A lithium-ion pack lies in a mower's tub on soft foam. One piece must hold it down and carry a sensor board above it.

- Datum: the middle of the pack's top face; x across the mower.
- Pack: 132 mm along x, 70 mm along y, 720 g.
- Two posts at x ±78, y 0 end level with the datum and take 2.9 mm screws.
- Sensor board: 150 × 36 mm, its underside 32.3 mm above the datum, with 2.9 mm screws at x ±45, y 0.
- If the parcel lands upside down, the pack pushes upward with 20 g, or 141 N.
- The part touches the battery, so it must not feed a fire.
- Dry, closed room, up to about 60 °C.
- Make 20,000 a year.

The pack must be bridged, and the board's height is fixed, so one moulding does both. PC-ABS in a V0 grade goes out by itself within seconds once a small flame is gone. It can't withstand a burning cell, and burns for as long as the cell's flame plays on it.

The base is a plate of 168 × 30 × 3 mm, flat on the pack. Alone it would be soft, so two ribs run from post to post and stand 11 mm high. They raise the section's stiffness about twelvefold.

In the upside-down landing 141 N, spread over the pack's length, bends the middle with about 141 × 22.5 = 3,170 N mm. The ribbed section has a modulus of 100 mm³ at the rib tips, which gives 32 MPa, within the material's strength.

Two bosses rise between the ribs to 32.3 mm and take the board's screws. They are cored out from below to keep their walls even, and a solid end stays under each screw hole. All ribs and bosses point one way, so the mould needs no slides.

CAD program (build123d, mm):

```python
"""Battery clamp. Bridges the battery, and carries the sensor board."""

import math
from build123d import *

WALL = 3.5
FLOOR_Z = 87
FLOOR_TOP = FLOOR_Z + WALL
BATTERY_Y, BATTERY_SIZE, BATTERY_Z = 267, (132, 70, 38), FLOOR_TOP + 2.2
CLAMP_X, CLAMP_Z = 78, BATTERY_Z + BATTERY_SIZE[2]
SENSOR_AT = (0, BATTERY_Y, 163)
SENSOR_HOLES = [(-45, 0), (45, 0)]
SMALL_PILOT = 2.3
CUT = Mode.SUBTRACT


def tan(degrees):
    return math.tan(math.radians(degrees))


def pairs(places):
    return [(side * p[0], *p[1:]) for p in places for side in (1, -1)]


def oblong(width, length, radius=0, at=(0, 0)):
    return [(at[0] + i * width / 2, at[1] + j * length / 2, radius) for i, j in ((1, -1), (1, 1), (-1, 1), (-1, -1))]


def outline(corners, inset=0.0, z=0.0):
    """A closed wire through corners (x, y, radius), moved inward by inset."""
    points = [Vector(c[0], c[1], z) for c in corners]
    sense = math.copysign(1, sum(a.X * b.Y - a.Y * b.X for a, b in zip(points, points[1:] + points[:1])))
    bends = []
    for k, corner in enumerate(corners):
        before, after = points[k] - points[k - 1], points[(k + 1) % len(points)] - points[k]
        u, v = before.normalized(), after.normalized()
        turn = math.atan2(u.cross(v).Z, u.dot(v))
        lead = math.tan(abs(turn) / 2)
        radius = corner[2] if len(corner) > 2 else 0
        if radius is None:
            radius = 0.47 * min(before.length, after.length) / lead
        apex = points[k] + Vector(-u.Y - v.Y, u.X + v.X) * (sense * inset / (1 + u.dot(v)))
        radius = radius and max(radius - inset * sense * math.copysign(1, turn), 0.5)
        crown = apex + (v - u).normalized() * (radius * (math.hypot(1, lead) - 1)) if radius else None
        bends.append((apex - u * (radius * lead), crown, apex + v * (radius * lead)))
    edges = []
    for (start, crown, end), following in zip(bends, bends[1:] + bends[:1]):
        if crown is not None:
            edges.append(Edge.make_three_point_arc(start, crown, end))
        edges.append(Edge.make_line(end, following[0]))
    return Wire(edges)


def prism(corners, *levels):
    """A body through an outline at several levels, each (z, inset)."""
    if len(levels) == 2 and levels[0][1] == levels[1][1]:
        return Solid.extrude(Face(outline(corners, levels[0][1], levels[0][0])), (0, 0, levels[1][0] - levels[0][0]))
    return Solid.make_loft([outline(corners, inset, z) for z, inset in levels], ruled=True)


def drafted(corners, root, tip, draft=1.0, inset=0.0):
    """An outline that narrows from the height root to the height tip."""
    return prism(corners, (root, inset), (tip, inset + abs(tip - root) * tan(draft)))


def rod(diameter, z0, z1, at=(0, 0)):
    return Solid.make_cylinder(diameter / 2, abs(z1 - z0), Plane((*at[:2], min(z0, z1))))


def boss(diameter, root, tip, at=(0, 0), draft=0.7):
    """A drafted boss or core pin, with that diameter at its tip."""
    height = abs(tip - root)
    return Solid.make_cone(diameter / 2 + height * tan(draft), diameter / 2, height, Plane((*at[:2], root), z_dir=(0, 0, tip - root)))


def pilot(diameter, mouth, floor, at=(0, 0)):
    """A drafted hole for a thread-forming screw, with that diameter halfway down."""
    return boss(diameter - abs(floor - mouth) * tan(0.55), mouth, floor, at, 0.55)


def rib(start, end, root, tip, thickness=1.6):
    """A drafted rib from start to end, with that thickness at its tip."""
    run = Vector(*end) - Vector(*start)
    side = Vector(-run.Y, run.X).normalized() * (thickness / 2)
    corners = [tuple(p)[:2] for p in (Vector(*start) - side, Vector(*end) - side, Vector(*end) + side, Vector(*start) + side)]
    return prism(corners, (root, -abs(tip - root) * tan(0.55)), (tip, 0))


def tall_boss(place, floor, top):
    """A hollow post, the pocket that cores it out from below, and the hole for its screw."""
    return boss(7.4, floor + 1, top, place, 1), boss(3.8, floor - 1, top - 13, place, 1), pilot(SMALL_PILOT, top, top - 11, place)


top = SENSOR_AT[2] - CLAMP_Z
with BuildPart() as clamp:
    add(drafted(oblong(2 * CLAMP_X + 12, 30, 6), 0, 3))
    add([rib((-CLAMP_X, y), (CLAMP_X, y), 1, 11) for y in (-12, 12)] + [tall_boss(p, 0, top)[0] for p in SENSOR_HOLES])
    add([s for p in SENSOR_HOLES for s in tall_boss(p, 0, top)[1:]] + [rod(3.3, 0, 3, p) for p in pairs([(CLAMP_X, 0)])], mode=CUT)

result = clamp.part
```
